A pool vehicle takes bearings on a sound source of up to 30 kHz with four hydrophones in a square. This part holds them in open water, ahead of the motors. Yearly need: one.

Datum: the middle of its joint with one upright side plate, the only support.

- The plate has a seat 1 mm deep, 48 mm long and 10.3 mm high. Two M4 x 20 screws come through the 9 mm left under it, 10 mm to each side of the datum.
- The square's centre lies 50 mm forward and 61 mm inboard.
- Each hydrophone hangs down, with an M10 stem 16 mm long and a thin nut 16 mm across flats and 5 mm high. Each weighs 20 g.
- Spacing must stay below half a wavelength (sound travels at 1,500 m/s).
- A hand may press on the array with 30 N.
- Chlorinated water.

Half a wavelength at 30 kHz is 25 mm, and the nuts are 18.5 mm over their corners, so the pitch must fall between the two: 22 mm.

The bar is routed from 10 mm acetal sheet. Such sheet often comes several tenths of a millimetre too thick, so it is measured first, and faced to 10 mm if it is over 10.2 mm. It then fits the 10.3 mm seat and leaves 6 mm of each stem for its 5 mm nut. In plan it is 40 mm wide at the plate, then slants forward to a head with four 10.2 mm holes. At least 4.9 mm of material remains outside them.

A 30 N push acts 61 mm from the plate: 1,830 N mm over a section of 40 x 10 mm is 2.7 MPa. The same moment pulls on the two screws at about 183 N each, with a lever of half the thickness. Their threads are cut into the end, 12.2 mm deep, and the screws reach 11 mm into them.

The model, in FreeCAD:

```python
"""Hydrophone bar. In plan as it lies; it reaches forward, to -x, from the starboard plate at +y, and holds the array in open water.
The datum, the middle of its joint with the plate, is at (-440, 166, 0)."""

import math

import FreeCAD as App
import Part
from FreeCAD import Vector

PITCH = {3: 0.5, 4: 0.7, 5: 0.8, 6: 1, 10: 1.5}
CLEAR = {3: 3.4, 4: 4.5, 5: 5.5, 6: 6.6, 10: 10.2}
ACETAL = 10
FRAME_IN = 165
SEAT = 1
SPAN = FRAME_IN + SEAT
BAR_W, BAR_SCREW = 40, 10
HYDROPHONE_BAR_X = -440
ARRAY_AT = (-490, 105)
HYDROPHONE_PITCH = 22  # under half a wavelength at 30 kHz
HYDROPHONES = [(ARRAY_AT[0] + a * HYDROPHONE_PITCH / 2, ARRAY_AT[1] + b * HYDROPHONE_PITCH / 2) for a in (-1, 1) for b in (-1, 1)]
Y = Vector(0, 1, 0)
Z = Vector(0, 0, 1)
SIDES = (-1, 1)


def outline(corners):
    """A face through corners (x, y, radius)."""
    points = [Vector(x, y, 0) for x, y, radius in corners]
    bends = []
    for i, (x, y, radius) in enumerate(corners):
        corner = points[i]
        if not radius:
            bends.append((corner, None, corner))
            continue
        back = (points[i - 1] - corner).normalize()
        ahead = (points(i + 1) if callable(points) else points[(i + 1) % len(points)]) - corner
        ahead.normalize()
        angle = back.getAngle(ahead) / 2
        reach = radius / math.tan(angle)
        middle = corner + (back + ahead).normalize() * (radius / math.sin(angle) - radius)
        bends.append((corner + back * reach, middle, corner + ahead * reach))
    edges = []
    for i, (start, middle, end) in enumerate(bends):
        if middle is not None:
            edges.append(Part.Arc(start, middle, end).toShape())
        edges.append(Part.LineSegment(end, bends[(i + 1) % len(bends)][0]).toShape())
    return Part.Face(Part.Wire(edges))


def level(points, z):
    return [(x, y, z) for x, y in points]


def drilled(part, points, along, d, depth):
    for p in points:
        part = part.cut(Part.makeCylinder(d / 2, depth, Vector(*p), along))
    return part


def tapped(part, points, along, d, depth):
    """Blind threads, with the tap drill's run-out below them."""
    part = drilled(part, points, along, d, depth)
    return drilled(part, points, along, d - PITCH[d], depth + 2 * PITCH[d])


(x, y), half = ARRAY_AT, HYDROPHONE_PITCH / 2 + 10
fore, aft = HYDROPHONE_BAR_X - BAR_W / 2, HYDROPHONE_BAR_X + BAR_W / 2
plan = outline([(fore, SPAN, 0), (fore, y + half + 14, 12), (x - half, y + half, 8), (x - half, y - half, 8), (x + half + 4, y - half, 8),
                (aft, y + half + 18, 12), (aft, SPAN, 0)])
bar = plan.translated(Z * (-ACETAL / 2)).extrude(Z * ACETAL)
bar = tapped(bar, [(HYDROPHONE_BAR_X + a * BAR_SCREW, SPAN, 0) for a in SIDES], Y * -1, 4, 12.2)
bar = drilled(bar, level(HYDROPHONES, -ACETAL / 2), Z, CLEAR[10], ACETAL)

result = bar
Part.show(result)
```
